Each castor of a farm robot and its mower turns in an upright tube, on one bearing at either end. Design that bearing; the same piece serves top and bottom.

- Tube: bore 42, outside 50, length 78 mm.
- Stem: Ø30 steel, painted fork below, greased at assembly.
- Between tube end and fork: 2 mm.
- Wheel load: up to 350 N, 75 mm behind the stem.
- Side load: 140 N at the ground, 306 mm below the tube's middle.
- Motion: slow, endless swivelling, often standing still for hours.
- Mud, water and fertiliser dust; no regular greasing.
- 480 a year.

Slow swivelling in dirt suits a plain plastic bearing, which neither rusts nor dents when it stands still. I choose acetal, turned from bar; 480 a year is too few to repay a mould.

The shank is 25 mm long, so the two bearings' centres are 53 mm apart. Trail gives 350 × 75 / 53 = 495 N and the side load 140 × 332 / 53 = 880 N at right angles to it. Together that is 1.0 kN on the lower piece, or 1.3 MPa over 30 × 25 mm, which is light for acetal.

The outside is 42.08 mm for a press fit. The bore is 30.3: even if the press closes it by the full 0.08, more than 0.2 mm of play remains for grease and grit.

A flange 50 mm across and 2 mm thick covers the tube's end and takes the weight at under 1 MPa. Chamfers start the press and the stem.

CAD program (build123d, mm):

```python
"""Swivel bush."""

from build123d import *

HEAD_D = 50
HEAD_BORE = 42
STEM_D = 30
SWIVEL_L, SWIVEL_FLANGE, SWIVEL_PLAY, PLASTIC_FIT = 25, 2, 0.3, 0.08  # two greased bushes in each head tube


def chamfered(profile):
    """A turned profile of (r, z) or (r, z, chamfer), with its chamfers cut."""
    out = []
    for before, here, after in zip([profile[-1], *profile], profile, [*profile[1:], profile[0]]):
        corner = Vector(here[:2])
        out += [tuple(corner + (Vector(n[:2]) - corner).normalized() * here[2])[:2] for n in (before, after)] if len(here) > 2 else [here]
    return out


def half(profile):
    """The face that is revolved about z."""
    return Face(Wire.make_polygon([(r, 0, z) for r, z in chamfered(profile)]))


SWIVEL_BORE, SWIVEL_FIT = STEM_D + SWIVEL_PLAY, HEAD_BORE + PLASTIC_FIT
SWIVEL_BUSH = [(SWIVEL_BORE / 2, -SWIVEL_L, 1), (SWIVEL_FIT / 2, -SWIVEL_L, 1), (SWIVEL_FIT / 2, 0), (HEAD_D / 2, 0), (HEAD_D / 2, SWIVEL_FLANGE, 0.5), (SWIVEL_BORE / 2, SWIVEL_FLANGE, 0.5)]
profile = SWIVEL_BUSH

with BuildPart() as piece:
    revolve(half(profile), Axis.Z)

result = piece.part
```
